- Pivot pin in the frame bracket of a door closer arm.
- Datum: the inner face of the bracket's near wall. The far wall's inner face is 15.1 mm away. Both walls are 1.5 mm steel.
- Holes: 8 mm in the near wall, 5.5 mm in the far one, in line.
- Between the walls turns an eye with plastic bushes, 8 mm in bore and 14.8 mm long in all. It must stay free, with little rattle.
- The pin goes in from the near side and must neither turn nor work loose.
- Load: 400 N across the middle, reversing, for 500,000 door cycles.
- The heads show, so black. Indoors.
- 200,000 a year.

Everything enters through the 8 mm hole, so the pin steps down along its length: head, knurl, journal, tenon. The journal is 7.8 mm, which gives the bushes 0.2 mm of play. It ends in a shoulder against the far wall's inner face. Riveting the 5.5 mm tenon over outside then clamps that wall and can't squeeze the eye, which keeps 0.3 mm of end play.

Under the head an 8.1 mm knurl is pressed into the 8 mm hole and stops the pin turning. Both walls carry the load. Taken at mid-span between them, it bends the journal with 400 × 16.6 / 4 = 1,660 N mm, or 36 MPa.

The pin is cold headed from C10C, which stays soft enough to rivet, and black zinc plated. Riveting cracks the plating on the end that it spreads, so that end is touched up with black paint. The head is 11 mm across and the riveted end 10 mm, both 2 mm high with rounded rims.

The model, in FreeCAD:

```python
"""Shoe pin, drawn as riveted: the tenon goes in slimmer and swells to fill its hole.

Head below z = 0, then knurl, journal, tenon and the end that is riveted over.
z = 0 is the near wall's outer face, 1.5 mm outside the brief's datum; +z points to the far wall.
"""

import FreeCAD as App
import Part
from FreeCAD import Vector

PIN_D = 7.8
HEAD_R = 0.8
SHOE_TENON_D = 5.5
SHOE_HEAD_D, SHOE_SET_D, HEAD_H = 11, 10, 2
KNURL_D = 8.1
FLANGE_T = 1.9
END_PLAY = 0.3
CLIP_W = 11
SHOE_T = 1.5
JOURNAL = CLIP_W + 2 * FLANGE_T + END_PLAY

sections = []
z = -HEAD_H
for d, length in (
    (SHOE_HEAD_D, HEAD_H),
    (KNURL_D, SHOE_T),
    (PIN_D, JOURNAL),
    (SHOE_TENON_D, SHOE_T),
    (SHOE_SET_D, HEAD_H),
):
    sections.append(Part.makeCylinder(d / 2, length, Vector(0, 0, z)))
    z += length
pin = sections[0].multiFuse(sections[1:])

# the lowest and highest edges are the outer rims of the two heads
edges = sorted(pin.Edges, key=lambda e: e.CenterOfMass.z)
pin = pin.makeFillet(HEAD_R, [edges[0], edges[-1]])

result = pin
Part.show(result)
```
